At each end of the front axle beam a steering knuckle turns on a vertical pin. I need the piece that joins beam and pin, 200 a year.

Datum: pin axis at axle height. The beam is a 60 mm steel tube that ends 53.5 mm inboard. The pin is 20 mm thick at the top and 16 mm at its clamped lower end. Knuckle, thrust bearing and shims fill the height from −42 to +42 mm, and need flat, parallel faces there, square to the pin. The knuckle's head reaches 37 mm from the axis as it turns. Its steering arm, 36 mm wide, leaves rearward at axle height and swings 32° toward the beam.

The wheel's centre is 80 mm outboard. It carries up to 4 kN in normal use and 5.6 kN on a rare bump that bottoms the spring.

A U round the knuckle holds the pin at both ends. I fold it from one strip of 9.53 mm S355, so its corners need no weld of their own. But the flat between the bends is only 43.6 mm high, and the beam 60 mm: the beam's weld runs 8.2 mm onto each bend, and must fill a gap that grows to 1.2 mm there.

The web is 64 mm wide. With 5 mm more on each side, the steering arm would touch it before full lock. Its inner face stands 44 mm from the pin, clear of the turning head.

Folding and welding can't hold the ears parallel. They are bent 1.2 mm too close on each side, then faced to an 84 mm gap after welding, and the 20 and 16 mm holes are reamed in line. That leaves ears 8.3 mm thick.

The web bends most beside the beam's edge. At 4 kN, upward thrust and tilting pull add up to 251 N·m, or 259 MPa against 355. The rare 5.6 kN bump brings about 363 MPa, at yield. That is the weak spot; it needs a test, or a thicker strip. The beam's weld lies there too, and a weld tires far below yield, so the test must also repeat the 4 kN many times.

The part in CadQuery (millimetres):

```python
"""Fork. A U round the kingpin, which stands on z; its web lies toward -y."""

import cadquery as cq

THICK = 9.53
KINGPIN_D = 20
KINGPIN_TAIL = 16
FORK_GAP, FORK_W, FORK_WEB, FORK_BEND = 84, 64, 44, 19
FORK_STOCK, FORK_FACE, FORK_CUTTER = 1.2, 22, 15.875  # the ears are bent closer, and faced square to the pin after welding, to so far behind it


def rounded_block(back, height, radius):
    """Block across the fork from y = back to beyond the ears, with its back edges rounded."""
    return (
        cq.Workplane("XY", origin=(0, back, 0))
        .box(2 * FORK_W, FORK_W - back, height, centered=(True, False, True))
        .edges("|X and <Y")
        .fillet(radius)
    )


bent_gap = FORK_GAP - 2 * FORK_STOCK
outline = (
    cq.Workplane("XY")
    .moveTo(-FORK_W / 2, 0)
    .threePointArc((0, FORK_W / 2), (FORK_W / 2, 0))
    .lineTo(FORK_W / 2, -2 * FORK_WEB)
    .lineTo(-FORK_W / 2, -2 * FORK_WEB)
    .close()
    .extrude(FORK_GAP, both=True)
)
fork = (
    rounded_block(-FORK_WEB - THICK, bent_gap + 2 * THICK, FORK_BEND + THICK)
    .cut(rounded_block(-FORK_WEB, bent_gap, FORK_BEND))
    .intersect(outline)
    .cut(rounded_block(-FORK_FACE - FORK_CUTTER / 2, FORK_GAP, FORK_CUTTER / 2))
    .cut(cq.Workplane("XY").circle(KINGPIN_TAIL / 2).extrude(FORK_GAP, both=True))
    .cut(cq.Workplane("XY").circle(KINGPIN_D / 2).extrude(FORK_GAP))
)

result = fork
```
